A crank shakes two banks of rods in a grape harvester. We need the link from the crank pin to each bank's rocker pin.

Both pins are upright and parallel. With the crank pin's axis as datum, the rocker pin's axis is 262.8 mm away. Each pin carries a sealed ball bearing 6208, 80 mm outside and 18 mm wide, at the same height. The second link rides on the same crank pin, and its bearing begins 24 mm above the start of this one's. The two links must not touch.

The force is 6.7 kN, push and pull, ten times a second. If the shaker jams, the motor can raise it to 18 kN. Dust and juice reach it. 600 a year.

Push and pull at 10 Hz make this a fatigue part, but a short one under a modest load. I cut it from 20 mm S355 plate and then bore both eyes in one clamping, which holds the 262.8 mm. A forging would need a die for only 600 a year.

The bores are 79.98 mm, so the bearings press in. The plate stands 1 mm proud of the 18 mm bearing on each face. With the second bearing 24 mm higher, 4 mm stays free between the links.

Each eye is 104 mm across, which leaves 12 mm beside the bearing. There 6.7 kN gives 6,700 / (2 x 12 x 20) = 14 MPa, and a jam 38 MPa, before the ring's own bending. Between the eyes the rod narrows to 40 mm: 8 MPa at work and 23 in a jam. Radii of 30 and 42 mm lead the waist into the eyes, without sharp corners where cracks would start.

The model, in build123d:

```python
"""Con rod. Its two sealed ball bearings begin at z = 0."""

from math import hypot, radians, sin, tan
from build123d import *

X, Y, Z = Vector(1, 0, 0), Vector(0, 1, 0), Vector(0, 0, 1)
SHAKER_AT = (1400, 260)
THROW = 38
CON_ROD = 20
ROD_BEARING = 80
ROD_BEARING_WIDE = 18
CON_ROD_LENGTH = hypot(THROW, SHAKER_AT[1])


def point(axis, at, u, v):
    """A point by its place along an axis and its two other coordinates, in the order x, y, z."""
    return Vector(*{"X": (at, u, v), "Y": (u, at, v), "Z": (u, v, at)}[axis])


def outline(corners):
    """A closed outline; a corner's third number is its radius."""
    edges, ends = [], []
    for before, corner, after in zip([corners[-1], *corners], corners, [*corners[1:], corners[0]]):
        at = Vector(*corner[:2])
        back, on = (Vector(*before[:2]) - at).normalized(), (Vector(*after[:2]) - at).normalized()
        radius, half = (*corner, 0)[2], radians(back.get_angle(on)) / 2
        ends.append((at + back * radius / tan(half), at + on * radius / tan(half)))
        if radius:
            edges.append(Edge.make_three_point_arc(ends[-1][0], at + (back + on).normalized() * radius * (1 / sin(half) - 1), ends[-1][1]))
    edges += [Edge.make_line(a[1], b[0]) for a, b in zip(ends, [*ends[1:], ends[0]]) if (a[1] - b[0]).length > 1e-6]
    return Face(Wire(edges))


def slab(axis, start, end, *outlines, mode=Mode.ADD):
    """Sketches outlines across an axis and extrudes them from start to end."""
    plane = Plane(point(axis, start, 0, 0), point(axis, 0, 1, 0), {"X": X, "Y": -Y, "Z": Z}[axis])
    with BuildSketch(plane) as sketch:
        add([outline(corners) for corners in outlines])
    extrude(sketch.sketch, abs(end - start), dir=point(axis, end - start, 0, 0).normalized(), mode=mode)


def rounds(axis, start, end, diameter, centres=((0, 0),), mode=Mode.ADD):
    """Sketches circles across an axis and extrudes them from start to end."""
    plane = Plane(point(axis, start, 0, 0), point(axis, 0, 1, 0), {"X": X, "Y": -Y, "Z": Z}[axis])
    with BuildSketch(plane) as sketch:
        with Locations(*centres):
            Circle(diameter / 2)
    extrude(sketch.sketch, abs(end - start), dir=point(axis, end - start, 0, 0).normalized(), mode=mode)


def holes(axis, start, end, diameter, centres=((0, 0),)):
    rounds(axis, start, end, diameter, centres, Mode.SUBTRACT)


eye, low = ROD_BEARING / 2 + 12, (ROD_BEARING_WIDE - CON_ROD) / 2
half = [(-eye, eye, eye - 1), (42, eye, 42), (85, 20, 30), (CON_ROD_LENGTH - 85, 20, 30), (CON_ROD_LENGTH - 42, eye, 42), (CON_ROD_LENGTH + eye, eye, eye - 1)]
with BuildPart() as part:
    slab("Z", low, low + CON_ROD, [*((x, -y, r) for x, y, r in half), *half[::-1]])
    holes("Z", low, low + CON_ROD, ROD_BEARING - 0.02, [(0, 0), (CON_ROD_LENGTH, 0)])

result = part.part
```
